The load floor of a 100-a-year carrier bears 150 kg, doubled in jolts, and must be light. Origin: mid-vehicle; x right, y forward, mm.

- Side panels stand at x = ±379, rear uprights end at y = -577.5, and the front is open to y = 700.
- Side rails lie under it from x = ±365 outward. Crossmembers 30 wide lie at y = -350, -115, 115, 350 and 685. A rear flange lies under y = -562.
- M6 threads at x = ±105 and ±330 on y = -562, -350, -115 and 350.
- A bolted frame's feet use M6 threads at x = ±250 and ±310 on y = 115 and 685.
- An electronics box stands on four M6 mounts at x = -72 and 112, y = 33 and 257.
- Cables rise at (240, -515) and (-200, 560), and in flat bundles at (±234, 400), which lie along x, and at (250, 50), which lies along y.
- The welded frame scatters by about 1 mm.

Support is close enough for thin sheet. The widest clear gap is 305 mm, between the last two crossmembers. With 3,000 N spread over the floor, a strip there sees about 55 MPa in 2 mm aluminium 5052, well below its yield. The sheet weighs about 5 kg, where steel of that thickness would weigh 15.

It is one flat laser-cut piece of 748 x 1,275 mm. That leaves 5 mm to each side panel and still laps 9 mm onto the rails.

The M6 screws get 9 mm holes, to take up the scatter of the welded frame. The box's four holes are also 9 mm, but hold rivet nuts. Small cables rise through 24 mm holes and flat bundles through 64 x 24 mm slots, both sized for rubber grommets.

The part in build123d (millimetres):

```python
"""Floor."""

from build123d import *

RIGHT = (1, 0, 0)
AHEAD = (0, 1, 0)
BOTH = (1, -1)  # right, then left
BAR = 30
SHEET = 2
CLEAR = {3: 3.2, 4: 4.5, 5: 5.5, 6: 6.6, 8: 9, 10: 11}  # clearance holes by thread
RIVET_NUT_D = 9
FRONT = 700
BAY_Y, TRAY_Y = 115, 350  # crossmembers each side of the motors and of the batteries
FOOT_Y = (BAY_Y, FRONT - BAR / 2)
LUG_PITCH = 60
FLOOR_W, FLOOR_REAR = 748, -575
FLOOR_SCREW_X = (-330, -105, 105, 330)
FLOOR_SCREW_Y = (-562, -TRAY_Y, -BAY_Y, TRAY_Y)
GROMMET_D, GROMMET_SLOT = 24, (64, 24)
LOOM_RISE = (240, -515)
RISER_X, MOTOR_SLOT, RELEASE_RISE = 250, (234, 400), (-200, 560)
BEAM_X = 280
BOX_AT = (20, 145)
MOUNT_H = 15
MOUNTS = [(x, y) for x in (-92, 92) for y in (-112, 112)]
PANEL_T = 6
PANEL_Z = SHEET + MOUNT_H + PANEL_T
BUS_H = 30
PLUS_X, MINUS_X = 27, 72
CONTACTOR_Y = (-111, -31)
FUSE_APART = 30
BOX_LOW = PANEL_Z + BUS_H + 6
BOX_HIGH = 102
LARGE_GLANDS = {"plus": (RIGHT, CONTACTOR_Y[0], BOX_LOW), "minus": (RIGHT, -78, BOX_LOW), "charge": (RIGHT, -100, BOX_HIGH),
                "left plus": (AHEAD, PLUS_X - FUSE_APART / 2, BOX_LOW), "right plus": (AHEAD, PLUS_X + FUSE_APART / 2, BOX_LOW),
                "left minus": (AHEAD, MINUS_X, BOX_LOW), "right minus": (AHEAD, MINUS_X + FUSE_APART, BOX_LOW)}


def shifted(middle, points):
    return [(middle[0] + x, middle[1] + y) for x, y in points]


FOOT_X = [s * BEAM_X + k * LUG_PITCH / 2 for s in BOTH for k in BOTH]
RISER_Y = [BOX_AT[1] + LARGE_GLANDS[pole][1] for pole in ("plus", "minus")]
GROMMETS = [LOOM_RISE, RELEASE_RISE]
FLOOR_SLOTS = [*[Pos(s * MOTOR_SLOT[0], MOTOR_SLOT[1]) for s in BOTH], Pos(RISER_X, sum(RISER_Y) / 2) * Rot(0, 0, 90)]  # leads of motors and batteries

with BuildPart() as floor:
    with BuildSketch():
        with Locations((0, (FLOOR_REAR + FRONT) / 2)):
            RectangleRounded(FLOOR_W, FRONT - FLOOR_REAR, 5)
        with Locations(*[(x, y) for x in FLOOR_SCREW_X for y in FLOOR_SCREW_Y], *[(x, y) for x in FOOT_X for y in FOOT_Y]):
            Circle(CLEAR[8] / 2, mode=Mode.SUBTRACT)
        with Locations(*shifted(BOX_AT, MOUNTS)):
            Circle(RIVET_NUT_D / 2, mode=Mode.SUBTRACT)
        with Locations(*GROMMETS):
            Circle(GROMMET_D / 2, mode=Mode.SUBTRACT)
        with Locations(*FLOOR_SLOTS):
            SlotOverall(*GROMMET_SLOT, mode=Mode.SUBTRACT)
    extrude(amount=SHEET)

result = floor.part
```
